A small camera on the roof of a radio-controlled boat pans ±90° on a 9 g servo that hangs upside down and turns with the camera. This base holds the servo's arm still; 120 are needed a year, for use in spray. The datum is the pan axis at the roof's top. The arm's outer face lies 3 mm up; it is 1.5 thick, 7.2 wide at the axis and 4 wide at its end, whose centre is 13 aft, and an M2 screw enters it from below. Above it the servo's gear cover sweeps a radius of 9.4 mm between 7.2 and 11.2 up, and its case sweeps round from 11.2. The roof has four holes for M2 screws, 28 apart across and 35 along, centred 2 aft. The servo stalls at 0.15 N m.

The arm must not slip in the base, so it lies in a pocket of its own shape, 2 mm deep and with 0.1 mm of play. At stall the arm's end presses on the pocket's wall with 0.15 / 0.013 = 11.5 N, which nylon takes easily.

The plate is 35 x 42 x 3 mm, just big enough for the four screws. The arm's screw comes up through a recess 4.6 mm wide and 2.1 mm deep, so that its head stays clear of the roof, with 0.9 mm of plate left to clamp.

A low wall shields the servo's collar in front and at the sides. Inside it is 19.6 mm wide, which clears the sweeping gear cover by 0.4 mm a side. It stops 10.5 mm up, 0.7 mm below the servo's case, and is open aft. Plate, pocket and wall print in one piece of PA12, with no mould to pay for.

The model, in FreeCAD:

```python
"""Head base."""

import math
import FreeCAD as App
import Part
from FreeCAD import Vector

HEAD_BASE, HEAD_BASE_Y, HEAD_SCREWS = (35, 42, 3), 2, (28, 35)
NECK_Z = (12, 25)
PAN_SCREW_Z = 2.1


def polar(length, angle):
    return Vector(length * math.cos(angle), length * math.sin(angle), 0)


def link_outline(first, second):
    """Two circles (x, y, radius), joined by their tangents."""
    x0, y0, r0 = first
    x, y, r = second
    way, lean = math.atan2(y - y0, x - x0), math.acos((r0 - r) / math.hypot(x - x0, y - y0))
    a, b = Vector(x0, y0, 0), Vector(x, y, 0)
    a1, a2 = a + polar(r0, way - lean), a + polar(r0, way + lean)
    b1, b2 = b + polar(r, way - lean), b + polar(r, way + lean)
    return Part.Face(Part.Wire([
        Part.LineSegment(a1, b1).toShape(),
        Part.Arc(b1, b + polar(r, way), b2).toShape(),
        Part.LineSegment(b2, a2).toShape(),
        Part.Arc(a2, a + polar(r0, way + math.pi), a1).toShape(),
    ]))


def micro_horn_outline(play=0.0):
    return link_outline((0, 0, 3.6 + play), (0, 13, 2 + play))


def upright_edges(shape):
    return [e for e in shape.Edges if e.BoundBox.ZLength > 1]


width, length, t = HEAD_BASE
base = Part.makeBox(width, length, t, Vector(-width / 2, HEAD_BASE_Y - length / 2, 0))
base = base.makeFillet(2, upright_edges(base))
screws = [
    Part.makeCylinder(1.1, t + 2, Vector(i * HEAD_SCREWS[0] / 2, HEAD_BASE_Y + j * HEAD_SCREWS[1] / 2, -1))
    for i in (-1, 1) for j in (-1, 1)
]
base = base.cut(screws)

# wall round the pan servo's collar
wall = Part.makeBox(23, 30.5, NECK_Z[0] - 1.5 - t, Vector(-23 / 2, -13, t))
wall = wall.makeFillet(8, [e for e in upright_edges(wall) if e.CenterOfMass.y < -12])
body = base.fuse(wall).removeSplitter()

collar = Part.makeBox(19.6, 40, NECK_Z[0], Vector(-19.6 / 2, -11, t + 2))
collar = collar.makeFillet(6, upright_edges(collar))
body = body.cut(collar)

horn = micro_horn_outline(0.1).translated(Vector(0, 0, t)).extrude(Vector(0, 0, 3))
body = body.cut(horn)
body = body.cut(Part.makeCylinder(2.3, PAN_SCREW_Z))
body = body.cut(Part.makeCylinder(1.1, 10, Vector(0, 0, -5)))

result = body.removeSplitter()
Part.show(result)
```
